Four hundred of these are needed a year, as the first bone of a robot hand's fingers and thumbs. With x along the straight finger from the knuckle pin and z toward the back of the hand, it joins the knuckle at (0, 0) to the fingertip's joint at (42, 0); both neighbours have tongues 5 mm wide, bored 3.05 mm for pins that turn in them, with a 1.5 mm link running beside the tongues. It must swing through 84 degrees, driven by a linear actuator of 16 mm stroke and 150 N peak that pivots at (-55, 9.5), ends 42 mm from that pivot and has a rod eye 5 mm in diameter and 6 mm wide. A 2 mm pin, 14 mm long, is pressed into that eye and turns in this part.

Tongue and link together need 6.5 mm, so the segment is a fork with a 7 mm gap between cheeks of 4 mm, 15 mm wide in all. The pins turn in the tongues and must stay fixed here, so their holes are reamed to 2.99 mm for a press fit.

The actuator's stroke sets the lever. A horn of 11 mm, 42 degrees to either side of upright, uses 2 × 11 × sin 42° = 14.7 mm of the 16. It also keeps the lever at about 8 mm or more at both ends. When the finger is straight, the rod's pin is 47.7 mm from the pivot, clear of the actuator's case.

The cheeks are joined by a bridge on the back only, from x = 8 to 25, so both tongues can fold in. At 150 × 11 = 1.65 N m the stress is a few MPa, and the pins set the size. It is milled from 7075 and tumbled.

The model, in CadQuery:

```python
"""Finger segment. A fork, with a horn for the actuator's rod."""

import math
import cadquery as cq

TIGHT = {2: 1.98, 3: 2.99, 8: 7.98, 10: 9.98}  # reamers for m6 pins that only their fit holds
PHALANX = 42
FINGER_HALF = 7.5
FINGER_GAP = 3.5
FINGER_RANGE = 84
PUSH_ARM = 11


def side(y=0):
    """Sketch axes x and z; it faces -y."""
    return cq.Workplane("XZ", origin=(0, y, 0))


def polar(r, angle, about=(0, 0)):
    return about[0] + r * math.cos(math.radians(angle)), about[1] + r * math.sin(math.radians(angle))


def hull(circles, plane):
    """The outline drawn taut round circles (u, v, radius), listed anticlockwise."""
    pairs = list(zip(circles, circles[1:] + circles[:1]))
    normals = [math.degrees(math.atan2(b[1] - a[1], b[0] - a[0]) - math.acos((a[2] - b[2]) / math.dist(a[:2], b[:2]))) for a, b in pairs]
    sketch = plane.moveTo(*polar(circles[0][2], normals[-1], circles[0]))
    for k, (a, b) in enumerate(pairs):
        sweep = (normals[k] - normals[k - 1]) % 360
        sketch = sketch.threePointArc(polar(a[2], normals[k - 1] + sweep / 2, a), polar(a[2], normals[k], a))
        sketch = sketch.lineTo(*polar(b[2], normals[k], b))
    return sketch.close()


def horn_point(bend):
    """Where the actuator's rod is pinned to the first segment."""
    return polar(PUSH_ARM, 90 + FINGER_RANGE / 2 - bend)


segment = hull([(0, 0, 8), (PHALANX, 0, 7.5), (*horn_point(0), 3.2)], side(FINGER_HALF)).extrude(2 * FINGER_HALF)
segment = segment.cut(cq.Workplane("XY").box(80, 2 * FINGER_GAP, 20, centered=(False, True, False)).translate((-20, 0, 4.8 - 20)))
for x0, x1 in ((-20, 8), (25, 60)):
    slot = cq.Workplane("XY").box(x1 - x0, 2 * FINGER_GAP, 15, centered=(False, True, False)).edges("|Z").fillet(3.2)
    segment = segment.cut(slot.translate((x0, 0, 0)))
segment = segment.copyWorkplane(side(-FINGER_HALF)).pushPoints([horn_point(0)]).hole(2.05, 2 * FINGER_HALF)
segment = segment.copyWorkplane(side(-FINGER_HALF)).pushPoints([(0, 0), (PHALANX, 0)]).hole(TIGHT[3], 2 * FINGER_HALF)

result = segment
```
